Behind the left rear wheel of a small car, the rounded edge of the wing stops where the tail panel ends, but should visibly run on down to the bottom of the dark apron. This part fills that gap; 60 are made a year.

Take the wheel arch's centre as datum, 225 mm above the ground. The tail panel, 3.5 mm thick, ends 11 mm below it and the apron 101 mm below it. The arch is cut at a 254 mm radius. Along the arch, the wing's side face lies 503 mm from the car's middle at the apron's lower edge and 509 mm at the tail panel's. The apron ends 484 mm from the middle, and its outer face lies 3.6 mm inside the wing's surface. Stones and spray from the tyre hit the part.

The lip is a strip of the wing's own surface, some 90 mm high and, seen from behind, 24 mm wide at the bottom and 30 mm at the top, curved round the arch and round the wing's edge at once. Formed together with the tail, it would hang below that panel's trimmed edge as a thin tongue. As a separate piece so small and so curved, it is simplest to print in PA12, which takes stone hits well, and to paint in the body's colour.

Its wall is 3.5 mm, like the panel above, so the edges meet flush. That also leaves 0.1 mm for glue over the apron, whose face lies 3.6 mm in. The lip reaches 5 mm past the apron's end, which makes the bonded joint and hides the cut edge. Its front follows the 254 mm arch, so the wheel opening runs on in one line.

CAD program (FreeCAD, mm):

```python
"""Left tail lip.

The origin is on the ground in the car's middle, midway between the axles; x runs to the tail, y to the right and z up.
The centre of this wheel arch is at x = 656, z = 225. The skirt is the apron.
"""

import math
import FreeCAD as App
import Part
from FreeCAD import Vector

AXLE_Z = 225
SIDE_ROWS = [(0, 499), (400, 499), (520, 499), (700, 489), (850, 464), (1000, 423), (1150, 368)]  # z, half width
PLAN_ROWS = [(-900, 92), (-600, 40), (-300, 10), (0, 0), (300, 9), (600, 44), (900, 105)]  # x, how far the side draws in
ROOF_ROWS = [(-700, 962), (-480, 1045), (-250, 1096), (0, 1108), (250, 1095), (400, 1068), (520, 1019), (650, 921), (760, 820)]  # x, z
NOSE_ROWS = [(100, -950, 0), (240, -956, 2), (340, -936, 7), (440, -870, 18), (600, -765, 40), (740, -700, 58),
             (830, -652, 53), (930, -622, 44), (1050, -606, 38)]  # z, x, bow
TAIL_ROWS = [(100, 830), (260, 872), (370, 876), (495, 836), (618, 762), (740, 682), (850, 600)]  # z, x
BROW_ROWS = [(740, 610), (790, 660), (825, 686), (855, 692), (950, 684)]  # z, x
BOW_Y = 300  # bows, corners and crowns are the fall at this distance from the middle
ROOF_CROWN, TAIL_BOW, TAIL_CORNER, BROW_BOW, BROW_CORNER = 15, 18, 7, 18, 3
NOSE_ROUND, TAIL_ROUND, PEAK_ROUND, SHOULDER_ROUND, BROW_BLEND, LAND_ROUND = 270, 80, 66, 42, 40, 8
DECK_Z = 1085  # the flat on the roof
DECK_SWELL = 6  # carries that flat on toward the front
DISPLAY_LAND, TAIL_LAND = (580, 952, 37), (746, 615, 58)  # x and z of the middle, slope
FRONT_ARCH_X, REAR_ARCH_X, ARCH_R = -668, 656, 254
FRONT_WING_ROWS = [(-40, 268, 1), (0, 268, 1.15), (40, 268, 1), (90, 269, 0.85), (130, 300, 1.22), (170, 282, 1.3), (220, 270, 1.35)]  # angle, lip, flare
REAR_WING_ROWS = [(-40, 268, 0.05), (0, 268, 0.35), (40, 268, 0.55), (80, 270, 0.95), (120, 272, 1.6), (160, 272, 1.5), (220, 270, 1.4)]
FRONT_FACE, REAR_FACE = (532, -480, 0.08, 1400), (542, 580, 0.11, 1750)  # half width, where, lean, radius in plan
FRONT_CREST, REAR_CREST = (410, 0.5, 650), (405, 0.65, 1000)  # y, inward slope, fullness
CREST_ROUND, LIP_ROUND, FRONT_BLEND, REAR_BLEND = 60, 26, 85, 60
TAIL_WALL = 3.5
BOND = 0.1
NET_STEP = 1.1
TAIL_CENTRE = (440, 450, 4)
TAIL_BOTTOM = 214
REAR_SKIRT = (484, 124)
LIP_LAP = 5  # the lip of a wheel arch over the end of a skirt


def curve(rows, column=1):
    """A smooth curve through rows of (station, value, ...); it runs straight on past its ends."""
    us, vs = [r[0] for r in rows], [r[column] for r in rows]
    steps = [b - a for a, b in zip(us, us[1:])]
    rates = [(b - a) / h for a, b, h in zip(vs, vs[1:], steps)]
    slopes = [rates[0], *((p * k + q * h) / (h + k) for p, q, h, k in zip(rates, rates[1:], steps, steps[1:])), rates[-1]]

    def value(u):
        i = sum(station <= u for station in us) - 1
        if i < 0 or i == len(steps):
            i = max(i, 0)
            return vs[i] + slopes[i] * (u - us[i])
        t = (u - us[i]) / steps[i]
        return vs[i] + steps[i] * t * (rates[i] * t * (3 - 2 * t) + (1 - t) * (slopes[i] * (1 - t) - slopes[i + 1] * t))
    return value


def rounded(a, b, width):
    """Height over what lies behind both of two faces, their edge rounded off over that width."""
    return max(a, b) + max(1 - abs(a - b) / width, 0) ** 3 * width / 6


def blended(a, b, width):
    """Height over two bodies that are joined by a blend of that width."""
    return -rounded(-a, -b, width)


def ease(u, start, end):
    t = min(max((u - start) / (end - start), 0), 1)
    return t * t * (3 - 2 * t)


side_y, plan_in, roof_z, tail_x, brow_x = (curve(r) for r in (SIDE_ROWS, PLAN_ROWS, ROOF_ROWS, TAIL_ROWS, BROW_ROWS))
nose_x, nose_bow = curve(NOSE_ROWS), curve(NOSE_ROWS, 2)
front_wing = (curve(FRONT_WING_ROWS), curve(FRONT_WING_ROWS, 2), *FRONT_CREST)
rear_wing = (curve(REAR_WING_ROWS), curve(REAR_WING_ROWS, 2), *REAR_CREST)


def wing(out, y, up, face, lip, flare, crest, inward, fullness):
    """A wing, swept round its wheel: it flares from the lip of its face up to a crest, and falls from there toward the middle."""
    angle = 90 - math.degrees(math.atan2(out, up))
    r, slope = math.hypot(out, up) - lip(angle), flare(angle)
    rise = lambda depth: slope * depth * (1 - depth / fullness)
    outer = (r - rise(min(face - y, 250))) / math.hypot(1, slope)
    inner = (r - rise(face - crest) + inward * (crest - y)) / math.hypot(1, inward)
    return rounded(rounded(outer, inner, CREST_ROUND), y - face, LIP_ROUND)


def wing_face(x, z, width, widest_x, lean, radius):
    return width + lean * (z - AXLE_Z) - (x - widest_x) ** 2 / (2 * radius)


def over(x, z, land):
    x0, z0, angle = land
    return (x - x0) * math.sin(math.radians(angle)) + (z - z0) * math.cos(math.radians(angle))


def body_form(x, y, z):
    """Height of a point over the body: a cabin of side, nose, tail, brow and roof, with three flat lands and four wings."""
    y = abs(y)
    bow = (y / BOW_Y) ** 2
    tail = rounded(x - tail_x(z) + TAIL_BOW * bow + TAIL_CORNER * bow ** 3, 1.2 * over(x, z, TAIL_LAND), LAND_ROUND)
    tail = blended(tail, x - brow_x(z) + BROW_BOW * bow + BROW_CORNER * bow ** 3, BROW_BLEND)
    cabin = rounded(y - side_y(z) + plan_in(x), nose_x(z) + nose_bow(z) * bow - x, NOSE_ROUND)
    cabin = rounded(cabin, 0.8 * tail, TAIL_ROUND)
    land = 1.25 * over(x, z, DISPLAY_LAND)
    swell = DECK_SWELL * ease(x, -420, -320) * ease(x, -150, -270) * ease(y, 245, 170) if -420 < x < -150 else 0
    roof = rounded(z - roof_z(x) - swell + ROOF_CROWN * bow, land - LAND_ROUND, LAND_ROUND)
    cabin = rounded(rounded(cabin, rounded(roof, z - DECK_Z, LAND_ROUND), PEAK_ROUND + SHOULDER_ROUND * bow), land, LAND_ROUND)
    if x < 0:
        return blended(cabin, wing(FRONT_ARCH_X - x, y, z - AXLE_Z, wing_face(x, z, *FRONT_FACE), *front_wing), FRONT_BLEND)
    return blended(cabin, wing(x - REAR_ARCH_X, y, z - AXLE_Z, wing_face(x, z, *REAR_FACE), *rear_wing), REAR_BLEND)


def normal(form, x, y, z):
    here = form(x, y, z)
    return Vector(form(x + 0.001, y, z) - here, form(x, y + 0.001, z) - here, form(x, y, z + 0.001) - here).normalize()


def meet(form, start, way, reach=100.0):
    """How far along a ray from inside a form its surface lies."""
    height = lambda t: form(start[0] + way[0] * t, start[1] + way[1] * t, start[2] + way[2] * t)
    for _ in range(60):
        here = height(reach)
        if abs(here) < 1e-4:
            break
        reach -= max(min(here / max(100 * (height(reach + 0.01) - here), 0.15), 40), -40)
    return reach


def fan(form, centre, angles, spread, step=NET_STEP):
    """Points and normals of sections that fan out about a crosswise axis."""
    between = lambda a, b: [math.radians(k * step) for k in range(round(a / step), round(b / step) + 1)]
    rows = []
    for a in between(*angles):
        start, reach, row = (centre[0], 0, centre[1] + centre[2] * math.degrees(a)), 100.0, []
        for b in between(*spread):
            way = (math.cos(a) * math.cos(b), math.sin(b), math.sin(a) * math.cos(b))
            reach = meet(form, start, way, reach)
            point = [s + w * reach for s, w in zip(start, way)]
            row.append((Vector(*point), normal(form, *point)))
        rows.append(row)
    return rows


def spline(points):
    bspline = Part.BSplineCurve()
    bspline.interpolate(Points=points, Parameters=[float(i) for i in range(len(points))])
    return bspline.toShape()


def lofted(sections):
    """A loft through sections that each lie between two rows of points."""
    wires = [Part.Wire([spline(a), Part.makeLine(a[-1], b[-1]), spline(b[::-1]), Part.makeLine(b[0], a[0])]) for a, b in sections]
    ends = [Part.makeRuledSurface(spline(a), spline(b)) for a, b in (sections[0], sections[-1])]
    shell = Part.makeCompound(Part.makeLoft(wires, False, False, False, 8).Faces + ends)
    shell.sewShape()
    return Part.Solid(shell)


def skin(rows, outer, inner):
    """The wall between two heights over a form."""
    return lofted([[[p + n * height for p, n in row] for height in (outer, inner)] for row in rows])


def arch_lip(rows, skirt_sizes, top, wall):
    """It carries the lip of a wheel arch on down to the skirt's lower edge, and is bonded over the skirt's end."""
    half, bottom = skirt_sizes
    lip = skin(rows, 0, -wall)
    lip = lip.common(Part.makeBox(2600, LIP_LAP - half + 600, top - BOND / 2 - bottom, Vector(-1300, -600, bottom)))
    return lip.cut(Part.makeCylinder(ARCH_R, 2600, Vector(REAR_ARCH_X, -1300, AXLE_Z), Vector(0, 1, 0)))


def make_left_tail_lip():
    return arch_lip(fan(body_form, TAIL_CENTRE, (-29, -17), (-51, -39), NET_STEP / 2), REAR_SKIRT, TAIL_BOTTOM, TAIL_WALL)


result = make_left_tail_lip()
Part.show(result)
```
